- Turns the swing of a hand lever into a push on a clutch, through the wall of a sealed bed actuator.
- Datum: this part's upright axis, at the height of the horizontal screw it works on.
- Bearing: a plastic boss with a Ø26 mm bore, and a Ø28.3 mm recess from 28.3 to 29.8 mm up.
- Lever: turns 25°. It enters from above with a hexagon 15.1 mm across flats and 4 mm long, and is held by an M8 screw that reaches down to 18 mm, set in thread lock that also seals its hole.
- Clutch: a turning Ø33 mm flange whose face lies 0.9 mm beyond the axis at rest. It must move far enough to part dogs 2 mm high, and must not be touched at rest.
- The clutch's Ø24 mm hub turns in front of that flange.
- Force on the flange: about 300 N.
- Splash from above; 20,000 a year.

An eccentric finger under a round plug does the job in one piece. Sintered steel gives finger and hexagon socket from the press; the groove and M8 thread are cut, and the part is blackened.

The press sets how far out the finger can stand. Its outer side lies 11.9 mm off the axis, 1 mm inside the body's edge, which gives the punch round it a 1 mm wall. A finger 10.2 mm off the axis would part the dogs by 0.2 mm more, but would leave the punch a wall of only 0.2 mm, which would break.

The finger is Ø5 mm and stands 9.4 mm off the axis. It swings 12.5° to either side of square, so it moves 2 × 9.4 × sin 12.5° = 4.1 mm along the screw. It starts 0.4 mm clear of the flange and pushes it 3.6 mm, which parts the dogs by 1.6 mm before play and bending.

It ends 10.4 mm above the screw's axis: low enough to overlap the flange by about 3.2 mm, high enough to clear the hub, with just under 0.4 mm to spare. With 300 N about 6 mm below its root, it bends at 147 MPa.

The body is Ø25.8 mm, with a Ø28 mm rim that stops it dropping in. A 23.5 × 1.5 mm O-ring in a 2 mm groove keeps splashes out of the bore; the M8 hole runs right through, and the screw's thread lock closes it.

CAD program (CadQuery, mm):

```python
"""Cam axle. Origin on its axis, level with the screw's."""

import math

import cadquery as cq

BOSS_TOP = 29.8
SWING = 25
AXLE_D, AXLE_Z, FINGER_R, FINGER_D, FINGER_Z, KEY_AF, KEY_DEPTH = 25.8, 18, 9.4, 5, 10.4, 15, 4  # the finger idles 0.4 clear, and parts the dogs by 1.6; the punch round it has a 1 mm wall
AXLE_GROOVE_Z, AXLE_GROOVE_D, AXLE_GROOVE_W, AXLE_RIM_D, AXLE_RIM_Z = 25, 23.5, 2, 28, 28.3
LEVER_SCREW_D = 8


def level(z):
    return cq.Workplane("XY", origin=(0, 0, z))


def hexagon(across):
    """The corners of a hexagon, the first on +x."""
    radius = across / 2 / math.cos(math.pi / 6)
    return [(radius * math.cos(math.radians(a)), radius * math.sin(math.radians(a))) for a in range(0, 360, 60)]


machined = True

axle = level(AXLE_Z).circle(AXLE_D / 2).extrude(AXLE_RIM_Z - AXLE_Z)
axle = axle.union(level(AXLE_RIM_Z).circle(AXLE_RIM_D / 2).extrude(BOSS_TOP - AXLE_RIM_Z))

finger = (
    level(AXLE_Z)
    .polarArray(FINGER_R, -90 - SWING / 2, 360, 1)
    .circle(FINGER_D / 2)
    .extrude(FINGER_Z - AXLE_Z)
)
axle = axle.union(finger)

key = level(BOSS_TOP).polyline(hexagon(KEY_AF + 0.15)).close().extrude(-KEY_DEPTH)
axle = axle.cut(key)

screw_hole = level(FINGER_Z).circle(LEVER_SCREW_D / 2 if machined else 3.4).extrude(BOSS_TOP - FINGER_Z)
axle = axle.cut(screw_hole)

if machined:
    groove = (
        level(AXLE_GROOVE_Z - AXLE_GROOVE_W / 2)
        .circle(30 / 2)
        .circle(AXLE_GROOVE_D / 2)
        .extrude(AXLE_GROOVE_W)
    )
    axle = axle.cut(groove)

result = axle
```
